A 12 V, 20 W halogen lamp needs a holder that keeps it on a photometer's beam axis and gets rid of its heat. Once the instrument's rear door is off, the lamp is changed by hand, without tools.

The holder mounts on an 8 mm aluminium plate with an M16 × 1 hole on the axis; z 0 is the plate's lamp side. The plate stands on a much larger aluminium plate. A motor, 28 mm square, sits beside the axis with its centre 25 mm away, and reaches to z 32.

The lamp's socket is 13.9 mm across and 12 long, behind it a flange of 18 mm; the bulb reaches 32 mm in front of the flange. A lens, 13.9 × 3 mm, must sit with its front face at z 20, and the beam needs a 10 mm opening through the plate. Stray light must stay in. 200 a year.

Everything lies on one axis, so the housing is turned from aluminium bar, which also conducts the heat. An M16 × 1 spigot, 8 mm long with an undercut, screws into the plate, and a shoulder at z 0 squares it.

The neck is 20 mm across up to z 35, since the motor's side is only 11 mm from the axis. Past the motor the body grows to 34 mm, with four cooling grooves 3.15 mm wide, and ends at z 68. Most heat can leave through neck and thread: about 1.2 K/W, or 25 K if all 20 W went that way. The grooves add surface to the air.

The 14 mm bore runs from the rear to a step at z 20, where the lens rests. The axis lies level and nothing stands behind the lens, so its rim is glued in, with an adhesive that bears the lamp's heat. The lamp's socket slides in behind it until the flange meets the end. A radial M4 thread at z 63, with 10 mm of metal, takes a thumb screw, so no tool is needed. Black anodising absorbs stray light.

CAD program (CadQuery, mm):

```python
"""Lamp housing. Its shoulder is z = 0, and the light leaves toward -z."""

import cadquery as cq

PLATE_T = 8
NEMA11 = (28, 32, 23, 22, 5, 2.5)
LAMP_BORE = 14
LAMP_L = 68

bore, fins = LAMP_BORE / 2, NEMA11[1] + 3

part = (
    cq.Workplane("XZ")
    .polyline([
        (5, -PLATE_T),
        (8 - 0.7, -PLATE_T), (8, -PLATE_T + 0.7),
        (8, -2), (7.3, -2), (7.3, 0), (10, 0),
        (10, fins), (17, fins),
        (17, LAMP_L - 0.5), (17 - 0.5, LAMP_L),
        (bore, LAMP_L), (bore, 20), (5, 20),
    ])
    .close()
    .revolve(360, (0, 0), (0, 1))
)

for k in range(4):
    groove = (
        cq.Workplane("XY", origin=(0, 0, fins + 2 + 5.5 * k))
        .circle(17)
        .circle(11)
        .extrude(3.15)
    )
    part = part.cut(groove)

screw_hole = cq.Workplane("XZ", origin=(0, -17, LAMP_L - 5)).circle(4 / 2).extrude(-17)
part = part.cut(screw_hole)

result = part
```
